- Function: backs and guides the standing run of a small energy chain behind a lifting ram.
- Chain: 28 mm wide, 23 mm high, about 2 mm of play each side; under 1 kg with its hose and cable.
- Datum: the chain's fixed end, held by two M4 screws 10 mm apart. They pass through this part into a bracket behind it.
- Two steel brackets, each 44 mm high, hold the part from behind: one centred on the datum, one 265 mm lower.
- As the ram moves, the centre of the chain's bend travels from 35 to 620 mm below the datum.
- The assembly rides on a carriage that stops at 12 m/s².
- Dry workshop with metal dust.
- Quantity: 30 a year.

The chain hangs upright, so nothing but side walls keeps it from swaying when the carriage stops. A plain U of 2 mm DC01 sheet provides them: 36 mm wide outside, 32 mm inside, which is the chain plus 2 mm each side. The walls are 20 mm deep outside and cover 18 mm of the chain's 23 mm.

Length follows the bend. Its centre goes down to 620 mm below the fixed end; the tray goes to 658 mm, so the straight run always has a back. Above the fixed end it rises 22 mm, level with the upper bracket's edge. The whole tray is 680 mm long.

Two 4.5 mm holes let the chain's screws pass into the bracket's threads. The blank is laser-cut, folded twice and welded to both brackets. Zinc plating follows the welding, so the welds are covered too. It doesn't reach between the tray and the brackets, where some of the bath stays and can bleed out later. So the welds are short stitches with gaps between them, and the plater rinses the joints hot and dries them warm. In a dry workshop the bare faces inside can stay as they are.

The part in CadQuery (millimetres):

```python
"""Z tray. y = 0 is its back, z = 0 the height of its screws."""

import cadquery as cq


def both(v, centre=0):
    return (centre - v, centre + v)


CLEAR = {3: 3.4, 4: 4.5, 5: 5.5, 6: 6.6, 8: 9, 10: 11, 12: 13.5, 16: 18, 22: 22.5}
SHEET = 2
SMALL_CHAIN = dict(w=28, h=23, inner_w=20, inner_h=16, link=30, end=30, screws=both(5))
CHAIN_PLAY = 2
Z_TRAY, Z_TRAY_L = (SMALL_CHAIN["w"] + 2 * (CHAIN_PLAY + SHEET), 20), 680
Z_BRACKET_H = 44


def block(w, h, length, radius):
    """A block standing on z = 0 from y = 0, with its two upright edges at the back rounded."""
    return (
        cq.Workplane("XY")
        .box(w, h, length, centered=(True, False, False))
        .edges("|Z and >Y")
        .fillet(radius)
    )


w, h = Z_TRAY
# the inside radius is one thickness
result = (
    block(w, h, Z_TRAY_L, 2 * SHEET)
    .cut(block(w - 2 * SHEET, h - SHEET, Z_TRAY_L, SHEET))
    .translate((0, -h, Z_BRACKET_H / 2 - Z_TRAY_L))
    .faces(">Y")
    .workplane(origin=(0, 0, 0))
    .pushPoints([(x, 0) for x in SMALL_CHAIN["screws"]])
    .hole(CLEAR[4], SHEET)
)
```
